The ankle of our running robot is worked from a drive in the upper shin. This crank sits on the drive's output and moves the rod that goes down to the foot.

Take the drive's output face as datum and measure outward from it. The output is 68 mm across, with six M6 threads on a 48 mm circle and two 5 mm pins on the same circle, at right angles to the crank's arm. The shin surrounds the crank with an 86 mm bore up to 18 mm; beyond that its face is flat.

The rod's eye is centred at 37 mm, at a radius of 55 mm. It turns on a hardened ring, 15 mm bore, 18 mm outside and 12 mm long, which a 22 mm washer and an M6 screw must hold on.

Peak torque is 200 N m, and the rod then pulls or pushes with up to 5.2 kN. The crank swings through 75°. Quantity: 20 a year.

The arm can only swing outside the shin, so the crank has two levels: a 74 mm base inside the bore, and a 12 mm thick arm from 19 to 31 mm, which passes the shin's face with 1 mm to spare.

I mill it from 7075-T6 in one piece with the stud for the rod, which leaves no joint between them to work loose. The stud is 14.98 mm thick, so the hardened ring slides on, and 11.8 mm long, so the washer clamps the ring and not the stud. With the rod's force 6 mm out, its root sees 5.2 kN × 6 mm / 320 mm³ = 98 MPa.

The base fits 2 mm over the output. The M6 heads sit deep in the crank with 5 mm of metal under them, and the two pins share the torque with the screws. A 32 mm hollow in the middle saves weight.

CAD program (FreeCAD, mm):

```python
"""Ankle crank. In one piece with the stud that carries the rod on a hardened sleeve; z = 0 lies on the output flange."""

import math
import FreeCAD as App
import Part
from FreeCAD import Vector

METRIC = {3: (0.5, 3.4, 6, 5.5, 2.5), 4: (0.7, 4.5, 8, 7, 3), 5: (0.8, 5.5, 10, 8.5, 4), 6: (1, 6.6, 11, 10, 5), 8: (1.25, 9, 15, 13, 6), 10: (1.5, 11, 18, 16, 8)}
RELIEF = 0.2  # the gap that lets screws clamp a bearing's ring
SLIP = 0.02  # play of a pin or a bearing's ring that is pushed in by hand
OUTPUT_D, OUTPUT_Z, OUTPUT_PCD, OUTPUT_PILOT, OUTPUT_GRIP, DRIVE_PIN = 68, 14, 48, 2, 5, 5
ANKLE_MOUNT = 10
ANKLE_CRANK = 55
ANKLE_ROD_Y = 41
ANKLE_SLEEVE = (15, 18, 12)
FOOT_SLOT = 6


def polar(radius, angle):
    return radius * math.cos(math.radians(angle)), radius * math.sin(math.radians(angle))


def circle_of(diameter, count, start=0):
    """Places evenly spaced on a pitch circle."""
    return [polar(diameter / 2, start + 360 * k / count) for k in range(count)]


def disc(diameter, start, end, place=(0, 0)):
    """A cylinder between two heights."""
    return Part.makeCylinder(diameter / 2, end - start, Vector(place[0], place[1], start))


def holes(shape, diameter, places, start, end):
    for place in places:
        shape = shape.cut(disc(diameter, start, end, place))
    return shape


def tapped(shape, size, places, face, depth):
    """Blind threads, down from a face; the core hole runs three pitches further."""
    pitch = METRIC[size][0]
    shape = holes(shape, size, places, face - depth, face)
    return holes(shape, round(size - pitch, 1), places, face - depth - 3 * pitch, face)


def arm_outline(hub, root, tip, blend):
    """A hub disc at the origin with a tapering arm round circles (x, r), its hollow corners rounded."""
    (x0, r0), (x1, r1) = root, tip
    cosine = (r0 - r1) / (x1 - x0)
    normal = Vector(cosine, math.sqrt(1 - cosine**2), 0)
    along = Vector(normal.y, -normal.x, 0)
    height = x0 * normal.x + r0 + blend
    centre = normal * height + along * math.sqrt((hub + blend) ** 2 - height**2)
    on_hub = centre * (hub / (hub + blend))
    on_flank = centre - normal * blend
    middle = centre + ((on_hub + on_flank) * 0.5 - centre).normalize() * blend
    on_tip = Vector(x1, 0, 0) + normal * r1

    def below(point):
        return Vector(point.x, -point.y, 0)

    curves = [
        Part.Arc(on_hub, Vector(-hub, 0, 0), below(on_hub)),
        Part.Arc(below(on_hub), below(middle), below(on_flank)),
        Part.LineSegment(below(on_flank), below(on_tip)),
        Part.Arc(below(on_tip), Vector(x1 + r1, 0, 0), on_tip),
        Part.LineSegment(on_tip, on_flank),
        Part.Arc(on_flank, middle, on_hub),
    ]
    return Part.Face(Part.Wire([curve.toShape() for curve in curves]))


def prism(face, start, end):
    """Extrudes a face between two heights."""
    return face.translated(Vector(0, 0, start)).extrude(Vector(0, 0, end - start))


OUTPUT_HOLES, PIN_HOLES = circle_of(OUTPUT_PCD, 6), circle_of(OUTPUT_PCD, 2, 90)


def output_seat(shape, far, middle=20):
    """Pilot recess, six screw holes and two dowel holes for the output flange of a leg drive."""
    shape = holes(shape, OUTPUT_D + 0.05, [(0, 0)], -OUTPUT_PILOT, 0)
    shape = holes(shape, METRIC[6][1], OUTPUT_HOLES, 0, far)
    shape = holes(shape, METRIC[6][2], OUTPUT_HOLES, OUTPUT_GRIP, far)
    shape = holes(shape, DRIVE_PIN, PIN_HOLES, 0, 6)
    return holes(shape, middle, [(0, 0)], 0, far)


ANKLE_CRANK_T = ANKLE_ROD_Y - FOOT_SLOT - OUTPUT_Z + ANKLE_MOUNT

arm_t, arm = 12, arm_outline(32, (10, 18), (ANKLE_CRANK, 12), 12)
stud_end = ANKLE_CRANK_T + ANKLE_SLEEVE[2] - RELIEF

# the flange, trimmed to the arm's outline above z = 10
arm_z = ANKLE_CRANK_T - arm_t
waste = disc(OUTPUT_D + 12, 10, arm_z).cut(prism(arm, 10, arm_z))
crank = disc(OUTPUT_D + 6, -OUTPUT_PILOT, arm_z).cut(waste)
crank = crank.fuse(prism(arm, arm_z, ANKLE_CRANK_T)).removeSplitter()

crank = output_seat(crank, ANKLE_CRANK_T, middle=11)
crank = holes(crank, 32, [(0, 0)], 0, ANKLE_CRANK_T - 4)
crank = crank.fuse(disc(ANKLE_SLEEVE[0] - SLIP, ANKLE_CRANK_T, stud_end, (ANKLE_CRANK, 0)))
crank = tapped(crank, 6, [(ANKLE_CRANK, 0)], stud_end, 16)

result = crank
Part.show(result)
```
